This hub closes the driven end of a scrubbing roller on a pool robot and turns in the robot's side frame. Datum: the end face of the roller tube; distances run outward.

- Tube: ABS, 60 mm outside and 55 mm inside.
- Bearing: a plain acetal bush from 3.8 to 18.8 mm, with a bore of about 22.25 mm that narrows outward by 0.7° a side.
- Belt pulley: starts at 19.5 mm, with a hexagonal socket 16.9 mm across flats and 16.5 mm deep.
- A fixed 8 mm axle runs through the middle without touching.
- Torque: 2.25 N m, or 4.5 N m if one roller takes the whole drive, with short peaks of 9 N m.
- Water must reach the tube freely, and no air may stay in it once the roller turns.
- Pool water up to 35 °C; 60,000 a year.

I mould the hub in ABS because the tube is ABS, and the two can then be cemented. A 14 mm long spigot fits the tube's bore and gives the joint its area.

The 22 mm journal runs in the bush and ends in a shoulder at 19.5 mm. From there a 17 mm hexagon, 16 mm long, drives through flats, so the pulley needs no key or screw. The journal is cored to a 3 mm wall. At the 9 N m peak its shear is about 6 MPa, and the hexagon round its 11 mm bore sees about 11 MPa. The same bore clears the axle.

The flange is 3.3 mm thick, which leaves 0.5 mm to the bush. Six 6 mm wide slots cut through flange and spigot out to the tube's inner wall. Air at the highest point of the bore therefore leaves as soon as a slot comes round to the top.

CAD program (CadQuery, mm):

```python
"""Outer hub."""

import math
import cadquery as cq

WALL, THIN = 3, 2.5  # from the end of the journal's core to the shoulder; wall of the spigot
CORE_DRAFT = 0.7
FOAM_OUT = 148
RING_D = 58
HUB_T = 3.3
TUBE_D = 60
TUBE_WALL = 2.5
HUB_SPIGOT = 14
JOURNAL_D = 22
HEX_AF = 17
HEX_L = 16
SPOKES = 6
OUTER_DRAINS = (19, 6)
PULLEY_X = 167.5


def tan(degrees):
    return math.tan(math.radians(degrees))


shoulder = PULLEY_X - FOAM_OUT
top = shoulder + HEX_L
draft = tan(CORE_DRAFT)
spigot_r = (TUBE_D - 2 * TUBE_WALL - 0.06) / 2  # the spigot is cemented into the tube

hub = (
    cq.Workplane("XZ")
    .polyline([
        (0, 0),
        (spigot_r - THIN, 0),
        (spigot_r - THIN + HUB_SPIGOT * draft, -HUB_SPIGOT),
        (spigot_r - HUB_SPIGOT * draft, -HUB_SPIGOT),
        (spigot_r, 0),
        (RING_D / 2, 0),
        (RING_D / 2 - HUB_T * tan(2), HUB_T),
        (JOURNAL_D / 2, HUB_T),
        (JOURNAL_D / 2 - (shoulder - HUB_T) * draft, shoulder),
        (0, shoulder),
    ])
    .close()
    .revolve(360, (0, 0), (0, 1))
)

hexagon = (
    cq.Workplane("XY", origin=(0, 0, shoulder))
    .polygon(6, HEX_AF / math.cos(math.radians(30)))
    .extrude(HEX_L, taper=CORE_DRAFT)
)
hub = hub.union(hexagon).faces(">Z").edges().chamfer(0.6)

core_r = JOURNAL_D / 2 - 3
core_end = shoulder - WALL
core = (
    cq.Workplane("XZ")
    .polyline([
        (0, 0),
        (core_r, 0),
        (core_r - core_end * draft, core_end),
        (11 / 2, core_end),
        (11 / 2 - (HEX_L + WALL) * draft, top),
        (0, top),
    ])
    .close()
    .revolve(360, (0, 0), (0, 1))
)

bore = TUBE_D / 2 - TUBE_WALL + 0.2
drains = (  # these slots reach the tube's bore, so that it keeps no air
    cq.Workplane("XY", origin=(0, 0, -HUB_SPIGOT))
    .polarArray((OUTER_DRAINS[0] + bore) / 2, 0, 360, SPOKES)
    .rect(bore - OUTER_DRAINS[0], OUTER_DRAINS[1])
    .extrude(HUB_SPIGOT + HUB_T, taper=CORE_DRAFT)
)

result = hub.cut(core).cut(drains)
```
